Two upright aluminium cheeks carry a spray robot's arm between them. Behind and below they are bolted to a saddle; in front they are free, and we want them joined there.

From the shoulder axis, the joining point is 121 mm forward and 134.5 mm down. Each cheek has a flat boss there, 38 mm across, and the two faces are 220 mm apart. An M12 × 35 screw comes through 15 mm of each cheek from outside.

When the waist accelerates, the arm pushes one cheek outward with about 0.6 kN, and pushes the two fore and aft against each other. The gear cases between the cheeks reach 158.5 mm from the shoulder axis and must not be touched. The part goes in after the arm does. Glaze mist reaches it. Forty a year.

The part is a plain round spacer that also pulls, so drawn S235 bar does it: 32 mm across, faced to 220 mm and tapped M12 at both ends. Only the ends are machined, and they stay free of paint because they set the distance between the cheeks.

At 32 mm the end nearly fills the 38 mm boss and leaves 10 mm of metal round the thread. The bar's centre is 181 mm from the shoulder axis, so its side is at 165 mm and clears the gear cases by 6.5 mm.

The outward push is trivial even for the section at the threads: 600 / 691 = 0.9 MPa. What counts is stiffness and the broad, square end faces, which resist the cheeks' fore-and-aft movement.

The threads are 24 mm deep and the screws enter 20.

The part in build123d (millimetres):

```python
"""Tie bar. The origin is its middle, not the shoulder axis; z runs along the bar, parallel to that axis, toward the right cheek."""

from collections import namedtuple
from build123d import *

UP = (Align.CENTER, Align.CENTER, Align.MIN)
DOWN = (Align.CENTER, Align.CENTER, Align.MAX)
CUT = Mode.SUBTRACT
DOWEL_FLOAT = 1
G_EIGHTH, G_QUARTER = 9.73, 13.157  # pipe threads
PITCH = {3: 0.5, 4: 0.7, 5: 0.8, 6: 1, 8: 1.25, 10: 1.5, 12: 1.75, 16: 2, 20: 1.5, 32: 1.5, 36: 1.5, 40: 1.5, G_EIGHTH: 0.907, G_QUARTER: 1.337}
HANDS = (1, -1)  # the bar's right end (+z) and left end (-z)
Bore = namedtuple("Bore", "places d depth kind through lead", defaults=(0,))


def tapped(places, d, depth, through=False):
    return Bore(places, d, depth, "tap", through)


def at(x, y, z, way=(0, 0, 1)):
    """A place on a face, its z pointing out of the metal."""
    return Plane((x, y, z), z_dir=way).location


def moved(places, by):
    return [place * Pos(0, 0, by) for place in places]


def slot_plan(b):
    with BuildSketch() as plan:
        SlotCenterToCenter(DOWEL_FLOAT, b.d)
    return plan.face()


def slot_room(b):
    with BuildPart() as room:
        extrude(slot_plan(b), amount=b.depth + b.through, dir=BELOW)
        extrude(Pos(0, 0, -b.lead) * slot_plan(b), amount=1.5 * b.lead, taper=-45)
    return room.part


def drill(bores):
    """Cuts these holes in the piece being built. A blind thread runs out in its core hole."""
    for b in bores:
        if b.kind == "slot":
            add([place * slot_room(b) for place in b.places], mode=CUT)
            continue
        with Locations(*moved(b.places, 1)):
            Cylinder(b.d / 2, b.depth + 1 + b.through, align=DOWN, mode=CUT)
        if b.lead:
            with Locations(*moved(b.places, -2 * b.lead)):
                Cone(b.d / 2 - b.lead, b.d / 2 + 1.5 * b.lead, 2.5 * b.lead, align=UP, mode=CUT)
        if b.kind == "tap" and not b.through:
            with Locations(*moved(b.places, -b.depth)):
                Cylinder(round(b.d - PITCH[b.d] + 0.01, 1) / 2, 2 * PITCH[b.d], align=DOWN, mode=CUT)


def broken(profile, edge=0.5):
    """A lathe profile of (diameter, z) corners, counter-clockwise, with its square outer corners chamfered."""
    points, out = [Vector(d / 2, z) for d, z in profile], []
    for k, p in enumerate(points):
        come, go = p - points[k - 1], points[(k + 1) % len(points)] - p
        if p.X > 0 and come.normalized().cross(go.normalized()).Z > 0.99 and min(come.length, go.length) > 3.5 * edge:
            out += [p - come.normalized() * edge, p + go.normalized() * edge]
        else:
            out.append(p)
    return [(round(p.X, 4), round(p.Y, 4)) for p in out]


def section(profile, edge=0.5):
    with BuildSketch(Plane.XZ) as sketch:
        Polygon(*broken(profile, edge), align=None)
    return sketch.sketch


def steps(*rows, bore=0):
    """A shaft's profile from (diameter, from, to) rows; bore is a diameter, or such rows."""
    inside = bore if isinstance(bore, list) else [(bore, rows[0][1], rows[-1][2])]
    return [(d, z) for d, a, b in rows for z in (a, b)] + [(d, z) for d, a, b in inside[::-1] for z in (b, a)]


BELOW = (0, 0, -1)
CHEEK_PAD = 110
TIE_BAR, TIE_BAR_HOLES = steps((32, -CHEEK_PAD, CHEEK_PAD)), [tapped([at(0, 0, hand * CHEEK_PAD, (0, 0, hand)) for hand in HANDS], 12, 24)]
profile = TIE_BAR
bores = TIE_BAR_HOLES
edge = 0.5

with BuildPart() as piece:
    revolve(section(profile, edge), axis=Axis.Z)
    drill(bores)

result = piece.part
```
